- One of four feet that hold a hand-worked kitchen press to a smooth, damp steel or stone counter, with no drilling or clamps.
- It carries an iron foot of the press: flat underside 35.5 above the counter, 28 wide, 7 thick, with one 5.5 hole.
- Pull on the handle tries to lift it with up to 190 N; at other moments it presses down with up to about 290 N.
- The user sticks it down by pressing on the press and must be able to free it with a finger.
- Neighbouring feet are 163 apart, centre to centre.
- Water, salt, starch, detergent.
- 80,000 a year.

Lifting force sets the diameter. At 92 across, the hollow under the cup covers about 6,300 mm², so 190 N needs 190 / 6,300 = 0.03 MPa, or 30 kPa of vacuum. Whether the cup holds that through a stroke has to be tested.

It is injection moulded in soft TPE. The dome inside is 14 high, giving air to drive out when the cup is pressed down. The skirt thins to 1.2 at the rim, so it follows the counter and seals. A pip 7 thick stands on the skirt 34 from the centre, clear of the iron foot; pulling it lifts the rim and lets air in.

An M5 bolt is moulded into the neck, with 10 mm of TPE above its flange, and sticks out 15 for foot and nut. Eight pockets, 17 deep, core the thick neck around it, so that it cools more evenly and sinks less.

CAD program (FreeCAD, mm):

```python
"""Suction cup."""

from math import cos, pi, radians, sin, sqrt, tan

import FreeCAD as App
import Part
from FreeCAD import Vector

LEAST_DRAFT = 1
CUP_H = 35.5
CUP_D, NECK_D, SKIRT_H, SKIRT_MID, RIM = 92, 27.5, 18, (31, 11.8), 1.2
NECK_FILLET = 1.5
PIP_D, PIP_AT, PIP_H = 7, 34, 22.5
DOME_H, CUP_BOLT_Z = 14, 25.5
POCKETS, POCKET_D, POCKET_AT, POCKET_DEPTH = 8, 4.5, 9.1, 17

ORIGIN, UP, DOWN = Vector(0, 0, 0), Vector(0, 0, 1), Vector(0, 0, -1)


def hexagon(flats, height):
    r = (flats - 0.02) / sqrt(3)
    corners = [Vector(r * cos(i * pi / 3), r * sin(i * pi / 3), 0) for i in range(6)]
    prism = Part.Face(Part.makePolygon(corners + corners[:1])).extrude(UP * height)
    blank = Part.makeCylinder(flats / sqrt(3), height)
    circles = [e for e in blank.Edges if isinstance(e.Curve, Part.Circle)]
    return blank.makeChamfer(0.06 * flats, circles).common(prism)


def screw(head, d, length):
    shank = Part.makeCylinder(d / 2, length, ORIGIN, DOWN)
    tip = [e for e in shank.Edges if e.BoundBox.ZMax < -length + 0.1]
    return shank.makeChamfer(0.6, tip).fuse(head).removeSplitter()


def make_cup_bolt():
    """Its flange anchors it in the soft neck."""
    points = [(0, 0), (5.9, 0), (5.9, 1), (3.8, 1.9), (0, 1.9), (0, 0)]
    outline = Part.makePolygon([Vector(x, 0, z) for x, z in points])
    flange = Part.Face(outline).revolve(ORIGIN, UP, 360)
    return screw(hexagon(8, 5.4).fuse(flange), 5, 25)


bolt = make_cup_bolt()
bolt.rotate(ORIGIN, Vector(1, 0, 0), 180)
bolt.translate(Vector(0, 0, CUP_BOLT_Z))
neck_top = NECK_D / 2 - (CUP_H - SKIRT_H) * tan(radians(LEAST_DRAFT))
lip = Vector(CUP_D / 2 - 0.1, 0, RIM)

# fillet between neck and skirt, tangent to the wall and to the skirt's arc
corner = Vector(NECK_D / 2, 0, SKIRT_H)
skirt_mid = Vector(SKIRT_MID[0], 0, SKIRT_MID[1])
skirt = Part.Circle(corner, skirt_mid, lip)
skirt_centre, skirt_r = skirt.Center, skirt.Radius
wall = (Vector(neck_top, 0, CUP_H) - corner).normalize()
outward = Vector(wall.z, 0, -wall.x)
offset = corner + outward * NECK_FILLET - skirt_centre
along = offset.dot(wall)
rise = -along + sqrt(along**2 - offset.dot(offset) + (skirt_r + NECK_FILLET) ** 2)
wall_end = corner + wall * rise
skirt_start = skirt_centre + (offset + wall * rise) * (skirt_r / (skirt_r + NECK_FILLET))
fillet_centre = wall_end + outward * NECK_FILLET
halfway = (wall_end + skirt_start - fillet_centre * 2).normalize()
fillet_mid = fillet_centre + halfway * NECK_FILLET

straights = Part.makePolygon(
    [
        lip,
        Vector(CUP_D / 2, 0, 0),
        ORIGIN,
        Vector(0, 0, CUP_H),
        Vector(neck_top, 0, CUP_H),
        wall_end,
    ]
)
profile = Part.Wire(
    straights.Edges
    + [
        Part.Arc(wall_end, fillet_mid, skirt_start).toShape(),
        Part.Arc(skirt_start, skirt_mid, lip).toShape(),
    ]
)
cup = Part.Face(profile).revolve(ORIGIN, UP, 360)
cup = cup.makeFillet(0.6, [e for e in cup.Edges if e.BoundBox.ZMin > CUP_H - 0.1])

# release pip
pip_h = PIP_H - RIM
pip = Part.makeCone(
    PIP_D / 2,
    PIP_D / 2 + pip_h * tan(radians(LEAST_DRAFT)),
    pip_h,
    Vector(0, PIP_AT, PIP_H),
    DOWN,
)

# vacuum dome
dome_r = ((CUP_D / 2 - RIM) ** 2 + DOME_H**2) / (2 * DOME_H)
dome = Part.makeSphere(dome_r, Vector(0, 0, DOME_H - dome_r))

pockets = []
for i in range(POCKETS):
    angle = radians(180 / POCKETS + i * 360 / POCKETS)
    pockets.append(
        Part.makeCone(
            POCKET_D / 2,
            POCKET_D / 2 - POCKET_DEPTH * tan(radians(LEAST_DRAFT)),
            POCKET_DEPTH,
            Vector(POCKET_AT * cos(angle), POCKET_AT * sin(angle), CUP_H),
            DOWN,
        )
    )

result = cup.fuse(pip).cut(dome).cut(Part.makeCompound(pockets)).cut(bolt)
Part.show(result)
```
